The arm of a pool robot hangs on its shoulder shaft by this piece; 20 a year, in borated water. Take the shaft's axis and the side face of the arm's housing as datums. The shaft's flange, 22 mm in diameter, spans 0.5 to 4.5 mm out from that face. On a 16 mm circle it has three M2.5 threads at 120° and, opposite one of them, a 3 mm dowel that stands 3 mm proud toward the arm.

The arm's link is 5 mm thick and 28 mm deep, spans 4 to 9 mm out, and starts 36 mm from the axis. Its four 2.9 mm holes lie 44 and 59 mm from the axis, 8.5 mm to either side of its middle. A 4 mm stop pin must be carried 15 mm from the axis, in line with dowel and link, to run in a groove in the housing. The shaft turns the arm with up to 6.1 N m.

The piece fits between housing and link: 8 mm thick, it starts 1 mm off the housing and ends flush with the link's outer face. It is milled from both sides, in 7075-T6 because its thin places carry the screws and the dowel. Anodising protects it.

On the back, a 22 mm seat 3.5 mm deep centres the flange. The torque goes through the dowel: 6.1 / 0.008 = 760 N on 3 × 3 mm, or 85 MPa. The dowel's hole is cut in the same set-up as the seat and stops 0.9 mm short of the front.

From 36 mm on, the front is cut back 5 mm for the link. The 3 mm floor left there takes four M2.5 threads. It stands on edge to the arm's load: 6,100 / (3 × 28² / 6) = 16 MPa before the holes. A 38 mm disc round the shaft blends into the 28 mm bar with 12 mm radii.

The part in CadQuery (millimetres):

```python
"""Shoulder bracket. Lies on its back, at z = 0, which is 1 mm off the housing's side face; the link goes toward -x.

LINK_Y, BRACKET_BACK and SHOULDER_FACE are measured from the housing's middle, 20 mm behind that face, and are negative outward."""

import math
import cadquery as cq

CLEAR = {2: 2.2, 2.5: 2.9, 3: 3.4}
LEAD_IN = 0.3
STOP_D = 4
DOWEL_D = 3
STOP_R = 15
SHOULDER_FLANGE_D = 22
SHOULDER_FLANGE_T = 4
SHOULDER_PCD = 16
SHOULDER_DOWEL = (-SHOULDER_PCD / 2, 0)
SHOULDER_DOWEL_DEPTHS = (6.6, 7.1)  # in the bracket: reamed, and drilled with a flat bottom
LINK_Y = -29
LINK_T = 5
LINK_DEPTH = 28
LINK_START = 36
BRACKET_R, BRACKET_T, BRACKET_END = 19, 8, 64
BRACKET_BACK = LINK_Y + BRACKET_T
SHOULDER_FACE = BRACKET_BACK + 0.5 - SHOULDER_FLANGE_T
LINK_SCREWS = [(-x, b * 8.5) for x in (44, 59) for b in (-1, 1)]


def polar(r, angle):
    return r * math.cos(math.radians(angle)), r * math.sin(math.radians(angle))


def bolt_circle(pcd, count, start=45):
    return [polar(pcd / 2, start + k * 360 / count) for k in range(count)]


SHOULDER_SCREWS = bolt_circle(SHOULDER_PCD, 3, 0)


def seat(d, depth, lead=LEAD_IN):
    """A bore with its lead-in."""
    r = d / 2
    return (
        cq.Workplane("XZ")
        .polyline([(0, 0), (r + lead, 0), (r, lead), (r, depth), (0, depth)])
        .close()
        .revolve(360, (0, 0), (0, 1))
    )


bracket = (
    cq.Workplane("XY")
    .circle(BRACKET_R)
    .extrude(BRACKET_T)
    .union(cq.Workplane("XY").center(-BRACKET_END / 2, 0).rect(BRACKET_END, LINK_DEPTH).extrude(BRACKET_T))
    .edges("|Z")
    .edges(cq.selectors.BoxSelector((-BRACKET_R, -BRACKET_R, -1), (-1, BRACKET_R, BRACKET_T + 1)))
    .fillet(12)
)

link_space = cq.Workplane("XY", origin=(-LINK_START, 0, BRACKET_T)).box(
    BRACKET_END, LINK_DEPTH, LINK_T, centered=(False, True, False)
).translate((-BRACKET_END, 0, -LINK_T))
bracket = bracket.cut(link_space)

bracket = bracket.cut(seat(SHOULDER_FLANGE_D, BRACKET_BACK - SHOULDER_FACE))
for d, depth in zip((DOWEL_D, DOWEL_D - 0.1), SHOULDER_DOWEL_DEPTHS):
    bracket = bracket.cut(cq.Workplane("XY").center(*SHOULDER_DOWEL).circle(d / 2).extrude(depth))

for d, places in ((CLEAR[2.5], SHOULDER_SCREWS), (2.5, LINK_SCREWS), (STOP_D, [(-STOP_R, 0)])):
    bracket = bracket.cut(cq.Workplane("XY").pushPoints(places).circle(d / 2).extrude(BRACKET_T))

result = bracket
```
